Please design a propeller for a guarded indoor trainer, turning anticlockwise seen from above. It must give 13 N at 26,000 rpm in short bursts and spends most of its life near 10,000 rpm.

Datum is the motor's seat, a flat 13 mm across with fine serrations. An M5 stud rises 14 mm from it. The nut is 5 mm high with a 12.5 mm flange, is tightened to 1 N m, and needs at least two threads (1.6 mm) standing proud. The motor's shoulder falls away outside the seat, to 28.5 mm across.

The guard's nearest point is 84 mm from the axis and the next rotor's axis is 167 mm away. Keep within 10 mm below the seat and 15 mm above it. Blades will sometimes touch soft things, and must not splinter. We need 3,000 a year, all balanced alike.

Twisted blades that must all match, 3,000 times a year, mean injection moulding. Polycarbonate is tough enough not to splinter.

Three blades reach 62 mm radius, which leaves 43 mm to the next rotor's tips. Seen from above they are about 15.7 mm wide at a third of the radius. Thickness falls from 3.5 mm inside the hub to 1 mm just short of the tip, because a thinner outer blade might not fill. The blades' mass lies slightly above their roots, so that its outward pull offsets the bending from thrust. R1 fillets ease the roots.

The hub is solid, 13.5 mm across and 7 mm high, so the stud stands 14 - 7 - 5 = 2 mm through the nut. The gate lies round the bore in a 7.5 mm countersink, where its mark can't lift the nut. The flange bears outside it on 78 mm². About 1 kN of preload makes 13 MPa. The hub is a slight barrel: 13.5 mm across at half its height, and 0.06 mm a side less at the seat and at the nut, which is 1 degree of draft each way on average. The lower mould half forms the hub beneath the blades, and there a hub that narrowed upward all the way would be an undercut, 0.05 mm a side in 3 mm of height. The parting line follows the blades' edges, so it crosses the hub anywhere from 1.9 to 4.4 mm up. Two cones meeting at half height would still catch there by 0.03 mm. The barrel is nearly upright there and catches by 0.014 mm at most, while its 4.2 mm wall shrinks clear by 0.02 mm, at 0.5% for polycarbonate. Thrust is to be tested.

The model, in CadQuery:

```python
"""Anticlockwise propeller."""

import math
import cadquery as cq

BLADES, HUB_D, HUB_H, HUB_BORE, HUB_DRAFT, BORE_DRAFT = 3, 13.5, 7, 5.1, 1, 0.6
BLADE = [(3, -3.3, 4.6, 2.2, 4.2, 3.5), (7, -4.4, 6.3, 1.6, 4.8, 3.2), (11, -5.4, 7.8, 0.9, 5.4, 2.7), (16, -6.2, 9, 0, 5.9, 2.3), (22, -6.1, 9.6, -0.7, 6.2, 2),
         (28, -5.7, 10, -0.9, 6.3, 1.8), (34, -4.9, 10.2, -0.4, 6.3, 1.7), (40, -3.7, 10.1, 0.7, 6.2, 1.6), (46, -2.3, 9.7, 1.8, 6, 1.5), (51, -1.3, 8.8, 2.6, 5.8, 1.4),
         (55, -0.9, 7.4, 3.2, 5.6, 1.3), (58, -0.8, 5.5, 3.6, 5.4, 1.2), (60.5, -0.9, 3.1, 4, 5.1, 1), (62, -1, 0.7, 4.3, 4.7, 0.7)]
CHORD = [(1 - math.cos(k * math.pi / 8)) / 2 for k in range(9)]
FULLNESS = (0, 0.15, 0.45, 0.76, 0.96, 1, 0.85, 0.5, 0)  # share of the thickness along the chord: a thin tail and a round nose
CAMBER, ROOT_R = 0.045, 1
GATE_SINK_D = 7.5  # the gate lies in this countersink, and the nut bears outside it
TAIL_T, TAIL_SHARE = 0.4, 0.3  # the trailing edge is rounded, and thickens toward the root


def camber_line(row, hand, shares=CHORD):
    """Points of a blade station's mean line, from the trailing edge to the leading edge."""
    x, y0, y1, z0, z1, _ = row
    return [cq.Vector(x, hand * (y0 + s * (y1 - y0)), z0 + s * (z1 - z0) + 4 * CAMBER * (y1 - y0) * s * (1 - s)) for s in shares]


def aerofoil(row, hand):
    tail, mean = max(TAIL_T, TAIL_SHARE * row[5]), camber_line(row, hand)
    rises = [cq.Vector(0, 0, (full * row[5] + (1 - full) * (1 - s) * tail) / 2) for s, full in zip(CHORD, FULLNESS)]
    back = [p + rise for p, rise in zip(mean, rises)][1:-1]
    face = [p - rise for p, rise in zip(mean, rises)][1:-1]
    skin = [face[0], mean[0], *back, mean[-1], *face[:0:-1]]
    return cq.Wire.assembleEdges([cq.Edge.makeSpline(skin, periodic=True, parameters=list(range(len(skin) + 1)))])


hand = 1

blade = cq.Workplane(obj=cq.Solid.makeLoft([aerofoil(row, hand) for row in BLADE]))
swell = HUB_H / 2 * math.tan(math.radians(HUB_DRAFT))  # the hub is widest at half height, so that it leaves both mould halves
barrel = (
    cq.Workplane("XZ")
    .moveTo(HUB_D / 2 - swell, 0)
    .bezier([(HUB_D / 2 - swell, 0), (HUB_D / 2 + swell, HUB_H / 2), (HUB_D / 2 - swell, HUB_H)])
    .lineTo(0, HUB_H)
    .lineTo(0, 0)
    .close()
    .revolve(360, (0, 0, 0), (0, 1, 0))
)

prop = barrel.rotate((0, 0, 0), (0, 0, 1), 67 * hand)  # solid, under the blades' pull and the nut
for k in range(BLADES):
    prop = prop.union(blade.rotate((0, 0, 0), (0, 0, 1), k * 360 / BLADES))

hub = max(prop.faces().vals(), key=lambda face: len(face.innerWires()))  # the face that the blades pierce
prop = prop.newObject([edge for root in hub.innerWires() for edge in root.Edges()]).fillet(ROOT_R)

bore = cq.Solid.makeCone(HUB_BORE / 2 + HUB_H * math.tan(math.radians(BORE_DRAFT)), HUB_BORE / 2, HUB_H)
gate_sink = cq.Solid.makeCone(0, GATE_SINK_D / 2, GATE_SINK_D / 2, pnt=cq.Vector(0, 0, HUB_H - GATE_SINK_D / 2))

result = prop.cut(cq.Workplane(obj=bore)).cut(cq.Workplane(obj=gate_sink))
```
